- Job: carries the pad plate of a gripper finger on two links that guide it.
- Datum: centre of the inner link's pin; x away from the gripped object, y to the fingertip.
- Links: 4 mm pins at (0, 0) and (17.9, –6.5), each fixed in a fork with a 14.2 mm gap whose floor lies 10 mm behind the pin. This part turns on both.
- Pad plate: back face at x = –0.8, from y = 6.5 to 44.5, 5 mm thick, with M3 threads right through at y = 11 and 18. A soft pad covers its front, so no screw may come through.
- Screws: M3 x 12, from the far side, through a block with 2.4 mm under their heads.
- Load: 235 N outward, at worst at the plate's tip.
- 1,200 a year.

The part is a foot with two pivots and a tongue that backs the plate. The foot is 14 mm wide, 0.1 mm clear in each fork, with 5 mm rounds about the pins, so it swings freely before the forks' floors. Its holes are 4.05 mm, to run on the fixed pins.

The screws set the tongue's thickness. With 5 mm, 12 – 2.4 – 5 = 4.6 mm reaches into the plate, nearly all its thread and short of the pad.

The tongue is also the weak place. With 235 N at the plate's tip, the section at the first screw hole sees 235 x 33.5 = 7,870 N mm on 44 mm³, so 178 MPa if the plate and block give no help. That is close for 6061 in a part that gets knocked; 7075 has well over twice that in hand. It is milled from bar, with a 2.2 mm fillet at the tongue's root.

CAD program (FreeCAD, mm):

```python
"""Phalanx."""

import math
import FreeCAD as App
import Part
from FreeCAD import Vector

CRANK_PIVOT, INNER_PIVOT = Vector(30.6, 70.5, 0), Vector(12.7, 77, 0)
CRANK, OUTER_LINK, CRANK_ANGLE = 31.5, 48, -7  # the outer link stands square on the crank's stop
INNER_LINK = math.hypot(CRANK, OUTER_LINK)
INNER_ANGLE = CRANK_ANGLE + math.degrees(math.atan2(OUTER_LINK, CRANK))
OPENING = 85
LINK_R = 5
PHALANX_HALF = 7
PAD = {"t": 5, "skin": 1.5, "start": 6.5}  # start: above the inner link's pin
TIP_SCREWS = (11, 18)  # above the inner link's pin
CLEAR = {2.5: 2.9, 3: 3.4, 4: 4.5, 5: 5.5, 6: 6.6, 8: 9}


def polar(r, angle, z=0):
    return Vector(r * math.cos(math.radians(angle)), r * math.sin(math.radians(angle)), z)


HEEL = CRANK_PIVOT - INNER_PIVOT  # the outer link's pin, from the inner link's
PAD_BACK = OPENING / 2 + PAD["t"] + PAD["skin"] - INNER_PIVOT.x - polar(INNER_LINK, INNER_ANGLE).x
TONGUE = (5, 22)
FILLET = 2.2


def phalanx_outline():
    """About the inner link's pin: x outward, y to the fingertip."""
    slope = math.degrees(math.atan2(HEEL.y, HEEL.x))
    pin = Vector(0, 0, 0)
    back = PAD_BACK + TONGUE[0]

    # fillet between the round of the inner pin and the pad's back
    toe_x = PAD_BACK - FILLET
    toe_centre = Vector(toe_x, math.sqrt((LINK_R + FILLET) ** 2 - toe_x ** 2), 0)
    toe_angle = math.degrees(math.atan2(-toe_centre.y, -toe_centre.x))
    toe_top = toe_centre + polar(FILLET, 0)
    toe_mid = toe_centre + polar(FILLET, toe_angle / 2)
    toe = toe_centre + polar(FILLET, toe_angle)

    # fillet between the heel's sloping top and the tongue
    heel_top = HEEL + polar(LINK_R, 58)
    corner = Vector(back, PAD["start"] - 1, 0)
    turn = 90 + math.degrees(math.atan2(heel_top.y - corner.y, heel_top.x - corner.x))
    root_centre = corner + Vector(FILLET, FILLET * math.tan(math.radians(turn / 2)), 0)
    root_low = root_centre + polar(FILLET, 180 + turn)
    root_mid = root_centre + polar(FILLET, 180 + turn / 2)
    root_top = root_centre + polar(FILLET, 180)

    pin_low = pin + polar(LINK_R, slope - 90)
    heel_low = HEEL + polar(LINK_R, slope - 90)
    tip_front = Vector(back, TONGUE[1], 0)
    tip_back = Vector(PAD_BACK, TONGUE[1], 0)
    curves = [
        Part.Arc(toe, pin + polar(LINK_R, 180), pin_low),
        Part.LineSegment(pin_low, heel_low),
        Part.Arc(heel_low, HEEL + polar(LINK_R, 0), heel_top),
        Part.LineSegment(heel_top, root_low),
        Part.Arc(root_low, root_mid, root_top),
        Part.LineSegment(root_top, tip_front),
        Part.LineSegment(tip_front, tip_back),
        Part.LineSegment(tip_back, toe_top),
        Part.Arc(toe_top, toe_mid, toe),
    ]
    return Part.Face(Part.Wire([c.toShape() for c in curves]))


side = phalanx_outline()
side.translate(Vector(0, 0, -PHALANX_HALF))
tip = side.extrude(Vector(0, 0, 2 * PHALANX_HALF))

for centre in (Vector(0, 0, 0), HEEL):
    base = centre - Vector(0, 0, PHALANX_HALF + 1)
    tip = tip.cut(Part.makeCylinder(4.05 / 2, 2 * PHALANX_HALF + 2, base))
for y in TIP_SCREWS:
    base = Vector(PAD_BACK - 1, y, 0)
    tip = tip.cut(Part.makeCylinder(CLEAR[3] / 2, TONGUE[0] + 2, base, Vector(1, 0, 0)))

result = tip
Part.show(result)
```
